This conductor takes lightning current from the outer face of a varistor disc to an earth bar. The datum is the centre of that face; x points away from the disc, y to the rear, z up, in millimetres. Seen from the front, x runs to the left, so these axes are left-handed: a right-handed CAD model needs x reversed, or the part comes out mirrored.

The disc is 49 along y and 36 along z, silvered for soldering. It lies in a plastic pocket that is filled with resin to x = 1.2. The way out is a notch in the lower wall, z = -19 to -20: 10.4 wide, centred at y = 2.15, its sill at x = 1.64. The branch ends at x = 2.3, so nothing may stand further out.

The earth bar's front face lies at y = 9.15, from z = -21.9 to -30.1. It runs along x, and the conductor must be soldered flat on it, on the disc's side.

Each impulse brings 8.3 kA (10/350 µs), or 17,400 A²s. Keep bare metal back from the disc's rim, as the other face is live. Annual need is 240,000.

Soldering and short bursts of high current point to tinned copper; a progressive die makes plate, tail and tab in one piece from 0.46 mm strip.

The plate measures 45 x 32 mm. It spreads the current over most of the disc and leaves a 2 mm rim free of copper, except where the tail crosses it. Four 3 mm holes let flux escape during soldering.

A tail, 10 mm wide, steps outward by 1.8 mm at 60°, just below the plate. It then clears the notch's sill by 0.17 mm and still ends inside x = 2.3. That step lets it leave above the resin's level.

Behind the wall, a tab turns off the tail's rear edge and reaches 5.5 mm along the bar. Its neck is the smallest section: 7.5 x 0.46 = 3.45 mm². There 17,400 A²s warms the copper by only about 7 K.

CAD program (build123d, mm):

```python
"""Earth electrode.

Here x points toward the disc, against the brief's x; y points to the rear and z up, as in the brief.
The brief's datum, the centre of the disc's outer face, lies at (-4.31, -2.15, 0).
"""

from math import radians, tan
from build123d import *

FLOOR = -2
BAR_Y = -19
CARRIER_FRONT = -54.3
DISC_T = 3.7
DISC_Y = (FLOOR + CARRIER_FRONT) / 2
PLATE, PLATE_R, PLATE_T, PLATE_BEND_R, VENT_D, SHEET_T = (45, 32), 5, 0.46, 0.5, 3, 0.15
JOINT_Y = -26
PLATE_Y = DISC_Y - JOINT_Y
VENTS = [(PLATE_Y + y, z) for y in (-15, 15) for z in (-8, 8)]
TAIL_X = -6.35
STRIP_W = 10
TAB_FROM, TAB_TO, TAB_L, JOGGLE_Z, JOGGLE = 22, 29.5, 5.5, -17, 60
EARTH_X = -SHEET_T - DISC_T - 1.5 * PLATE_T
TAIL_LINE = [(EARTH_X, 0), (EARTH_X, JOGGLE_Z), (TAIL_X, JOGGLE_Z + (TAIL_X - EARTH_X) / tan(radians(JOGGLE))), (TAIL_X, -TAB_TO)]


def at_x(x):
    """Sketch plane (y, z) that extrudes to the right."""
    return Plane.YZ.offset(x)


def bent(plane, line, thickness, radius):
    """The section of a bent strip about its middle line."""
    with BuildSketch(plane) as section:
        with BuildLine():
            FilletPolyline(*line, radius=radius + thickness / 2)
        trace(line_width=thickness)
    return section.sketch


def tab_line(x, thickness, way):
    """A solder tab that turns off a strip's rear edge and lies on a bar."""
    y = BAR_Y - JOINT_Y - thickness / 2
    return [(x, 0), (x, y), (x + way * TAB_L, y)]


def electrode_plate(x):
    """The plate on a disc's silver, with vents for the flux; y = 0 is the tail's middle line."""
    with BuildSketch(at_x(x)) as plate:
        with Locations((PLATE_Y, 0)):
            RectangleRounded(*PLATE, PLATE_R)
        with Locations(*VENTS):
            Circle(VENT_D / 2, mode=Mode.SUBTRACT)
    return plate.sketch


with BuildPart() as electrode:
    extrude(electrode_plate(EARTH_X - PLATE_T / 2), PLATE_T)
    extrude(bent(Plane.XZ, TAIL_LINE, PLATE_T, PLATE_BEND_R), STRIP_W / 2, both=True)
    extrude(bent(Plane.XY.offset(-TAB_TO), tab_line(TAIL_X, PLATE_T, 1), PLATE_T, PLATE_BEND_R), TAB_TO - TAB_FROM, dir=(0, 0, 1))

result = electrode.part
```
